Left wall of a delivery robot's cargo compartment. Datum: floor under the drive axle; places are (y, z) in mm.
- Inner face 186 from the middle, from the door frame, y = −320.5, to the back sheet, y = 344.
- Floor and ceiling edges meet it at z = 308 and 1,040.
- Back sheet: 4 mm rivets 175 from the middle, z = 330, 560, 790, 1,020.
- Frame: M5 at y = −50, 250; z = 420, 980; 1.5 play.
- Covers: M4 at y = −171, −119, −10, 210; z = 335, 988; 1 play.
- Tray runners, 100 N each: 4 mm rivets at y = −205, −83, 57, 197, 319; z = 529, 591, 789, 851.
- Lock: M4 threads at (−310, 628), (−267, 628), (−267, 678).
- Loudspeaker: 4.2 mm screws, 68 square about (−262, 761).
- Cable grommet: 20 mm hole at (−208, 660).
- Disinfectant. 120 a year.

Disinfectant and sliding goods rule out a coating, so the wall is 304 stainless. Each runner brings only 100 N to its ten rivets. Sheet of 1.21 mm is enough, with the frame behind it.

One laser program cuts the outline and every hole, which keeps runners, lock and covers in line with each other. A single fold at the rear makes a 20 mm lip for the back sheet's rivets. The wall is 732 mm high and butts against the edges of floor and ceiling, ready for welding.

Holes for the frame are 8 mm for M5, and those for the covers 6.5 mm for M4. Welded sheet and formed covers never match exactly, and this play takes up the difference. The sheet would hold fewer than two turns of an M4 thread, so the lock's holes are 5.4 mm, for pressed-in nuts.

CAD program (OpenSCAD, mm):

```openscad
// Left liner wall.

$fn = 96;

SHELL_Y = -145;
GRILLE_Y = -262;
GRILLE_Z = 761;
SHEET = 1.21;
BAY_HALF = 186;  // 190 litres
BAY_FRONT = -320.5;
BAY_REAR = 344;
FLOOR_Z = 288;
CEILING_Z = 1060;
LINER_LIP = 20;
LINER_X = BAY_HALF + SHEET;
LINER_R = 1.6;
FLOAT_HOLE_4 = 6.5;
FLOAT_HOLE_5 = 8;
PILLAR_YS = [-50, 250];
PILLAR_NUT_ZS = [420, 980];
BOSS_ZS = [335, 988];
SHELL_BOSS_OFF = 26;
PANEL_BOSS_YS = [-10, 210];
BACK_RIVET_X = 175;
BACK_RIVET_ZS = [330, 560, 790, 1020];
TRAY_ZS = [590, 850];
TRAY_DEPTH = 60;
SLIDE_Y = 57;
SLIDE_DROP = TRAY_DEPTH / 2;
RUNNER_RIVET_Z = 31;
RUNNER_RIVET_YS = [-262, -140, 0, 140, 262];
LOCK_Z = 650;
SPEAKER_HOLES = 68;
GROMMET_HOLE = 20;
SIDES = [1, -1];
CLEAR_4 = 4.5;
CLINCH_HOLE_4 = 5.4;
RIVET_HOLE = 4.1;
eps = 0.1;

// Hole centres on the side wall, as [y, z]
PILLAR_NUTS = [for (y = PILLAR_YS, z = PILLAR_NUT_ZS) [y, z]];
SHELL_BOSSES = [for (z = BOSS_ZS) [SHELL_Y - SHELL_BOSS_OFF, z]];
COLLAR_BOSSES = [for (z = BOSS_ZS) [SHELL_Y + SHELL_BOSS_OFF, z]];
PANEL_BOSSES = [for (y = PANEL_BOSS_YS, z = BOSS_ZS) [y, z]];
RUNNER_RIVETS = [for (z = TRAY_ZS, dy = RUNNER_RIVET_YS, j = SIDES)
    [SLIDE_Y + dy, z - SLIDE_DROP + j * RUNNER_RIVET_Z]];
SPEAKER_SCREWS = [for (i = SIDES, j = SIDES)
    [GRILLE_Y + i * SPEAKER_HOLES / 2, GRILLE_Z + j * SPEAKER_HOLES / 2]];
LOCK_SCREWS = [for (p = [[-310, -22], [-267, -22], [-267, 28]]) [p[0], LOCK_Z + p[1]]];
GROMMETS = [[-208, LOCK_Z + 10]];

// Drills through the side wall.
module side_holes(d, points) {
    for (p = points)
        translate([BAY_HALF, p[0], p[1]])
            rotate([0, 90, 0])
                cylinder(d = d, h = 6, center = true);
}

// Drills through the back flange.
module back_holes(d, zs) {
    for (z = zs)
        translate([BACK_RIVET_X, BAY_REAR, z])
            rotate([90, 0, 0])
                cylinder(d = d, h = 6, center = true);
}

// The area within one face of the sheet, rounded at the bend.
module bend_area(x, y, r, over = 0) {
    low_x = BAY_HALF - LINER_LIP - over;
    low_y = BAY_FRONT - over;
    hull() {
        polygon([[low_x, low_y], [x, low_y], [low_x, y]]);
        translate([x - r, y - r]) circle(r);
    }
}

// The section of the folded sheet.
module section() {
    difference() {
        bend_area(LINER_X, BAY_REAR, LINER_R + SHEET);
        bend_area(BAY_HALF, BAY_REAR - SHEET, LINER_R, eps);
    }
}

difference() {
    translate([0, 0, FLOOR_Z + LINER_LIP])
        linear_extrude(CEILING_Z - FLOOR_Z - 2 * LINER_LIP)
            section();
    side_holes(FLOAT_HOLE_4, concat(SHELL_BOSSES, COLLAR_BOSSES, PANEL_BOSSES));
    side_holes(FLOAT_HOLE_5, PILLAR_NUTS);
    side_holes(CLEAR_4, SPEAKER_SCREWS);
    side_holes(CLINCH_HOLE_4, LOCK_SCREWS);
    side_holes(RIVET_HOLE, RUNNER_RIVETS);
    back_holes(RIVET_HOLE, BACK_RIVET_ZS);
    side_holes(GROMMET_HOLE, GROMMETS);
}
```
